The hammer of a hydraulic breaker: oil lifts it against nitrogen, and it then strikes the tool. x runs forward from the cylinder's rear face.
- Bores: 42 mm from x = 8 to 42, with a gas seal at -7 to 0; 50 mm from 42 to 182; 44 mm from 190.
- Grooves in the 50 mm bore: upper chamber 42 to 61, return 114 to 122, pilot 128 to 136, lower chamber (always at supply) 151 to 182.
- A 50.1 mm braking pocket from 182 to 190 ends in the forward stop.
- The tool's end stands at x = 322 at the blow, 12 mm before that stop.
- 43 mm behind the blow, supply must reach the pilot. From just before the blow to the stop, the pilot must drain to return.
- Speed about 7.6 m/s, 120 J. Oil to 170 bar, gas to 30 bar.
- 800 a year.

The piston is both hammer and timing valve, so its edges matter as much as its mass. It is one piece of 16MnCr5, turned, carburised 1.5 mm deep for the blow and the sliding lands, and ground 0.04 mm under its bores. It weighs about 4.2 kg.

The lower land is 44 mm long. At the top of the stroke its front edge stands at x = 135 and opens the pilot by 1 mm. The 14 mm upper land then still has 2 mm in the bore ahead of the upper chamber. Between them a 44 mm waist, 28 mm long, joins pilot to return from 6 mm before the blow until the stop.

The length of 346 mm puts the nose on the tool 12 mm before the lower land reaches the stop, and keeps the tail through the gas seal. Shallow grooves round the lands even out side pressure, and 1 mm undercuts let the grinding wheel reach the shoulders.

CAD program (FreeCAD, mm):

```python
"""Piston. z runs forward from its tail, which stands at the brief's x = -24 at the blow."""

import FreeCAD as App
import Part
from FreeCAD import Vector

FIT = 0.04
TAIL_D = 42
LAND_D = 50
SHANK_D = 44
PISTON_L, NOSE_D, NOSE_L, WAIST_D = 346, 41, 5.5, 44
UPPER_LAND, LOWER_LAND = (116, 130), (158, 202)  # the waist drains the pilot from 6 mm before the blow to the end of the cushion
BALANCE_W, BALANCE_DEEP, BALANCE_PITCH = 1.5, 0.8, 6
BALANCE_AT = [(a + b - BALANCE_W) / 2 + (k - (n - 1) / 2) * BALANCE_PITCH for (a, b), n in ((UPPER_LAND, 2), (LOWER_LAND, 3)) for k in range(n)]
tail, land, shank = ((d - FIT) / 2 for d in (TAIL_D, LAND_D, SHANK_D))
PISTON_TAIL = [(0, 0), (tail - 1.5, 0), (tail, 4)]
PISTON_UPPER_LAND = [(land - 0.5, UPPER_LAND[0]), (land, UPPER_LAND[0] + 0.5), (land, UPPER_LAND[1])]
PISTON_WAIST = []  # straight from undercut to undercut
PISTON_LOWER_LAND = [(land, LOWER_LAND[0]), (land, LOWER_LAND[1] - 0.5), (land - 0.5, LOWER_LAND[1])]
PISTON_SHANK = [(shank, PISTON_L - NOSE_L)]
PISTON_NOSE = [(NOSE_D / 2, PISTON_L)]
PISTON_GROOVES = [(LAND_D - 2 * BALANCE_DEEP, z, BALANCE_W) for z in BALANCE_AT]
UNDERCUT_R = 1
UNDERCUTS = [(tail, UPPER_LAND[0] - UNDERCUT_R), (WAIST_D / 2, UPPER_LAND[1] + UNDERCUT_R),
             (WAIST_D / 2, LOWER_LAND[0] - UNDERCUT_R), (shank, LOWER_LAND[1] + UNDERCUT_R)]


def lines(points):
    """Straight edges through points of (radius, z)."""
    return Part.makePolygon([Vector(r, 0, z) for r, z in points]).Edges


def turn(edges):
    """Revolves a closed outline about the Z axis."""
    face = Part.Face(Part.Wire(edges))
    return face.revolve(Vector(0, 0, 0), Vector(0, 0, 1), 360)


def groove_outside(body, grooves, d):
    for root, z, w in grooves:
        at = Vector(0, 0, z)
        groove = Part.makeCylinder(d / 2 + 1, w, at).cut(Part.makeCylinder(root / 2, w, at))
        body = body.cut(groove)
    return body


# each stretch of the outline ends in a half-round undercut
outline = []
start = []
for stretch, (r, z) in zip((PISTON_TAIL, PISTON_UPPER_LAND, PISTON_WAIST, PISTON_LOWER_LAND), UNDERCUTS):
    outline += lines([*start, *stretch, (r, z - UNDERCUT_R)])
    outline.append(Part.Arc(Vector(r, 0, z - UNDERCUT_R), Vector(r - UNDERCUT_R, 0, z), Vector(r, 0, z + UNDERCUT_R)).toShape())
    start = [(r, z + UNDERCUT_R)]
outline += lines([*start, *PISTON_SHANK, *PISTON_NOSE, (0, PISTON_L), (0, 0)])

piston = turn(outline)
piston = groove_outside(piston, PISTON_GROOVES, LAND_D)

result = piston
Part.show(result)
```
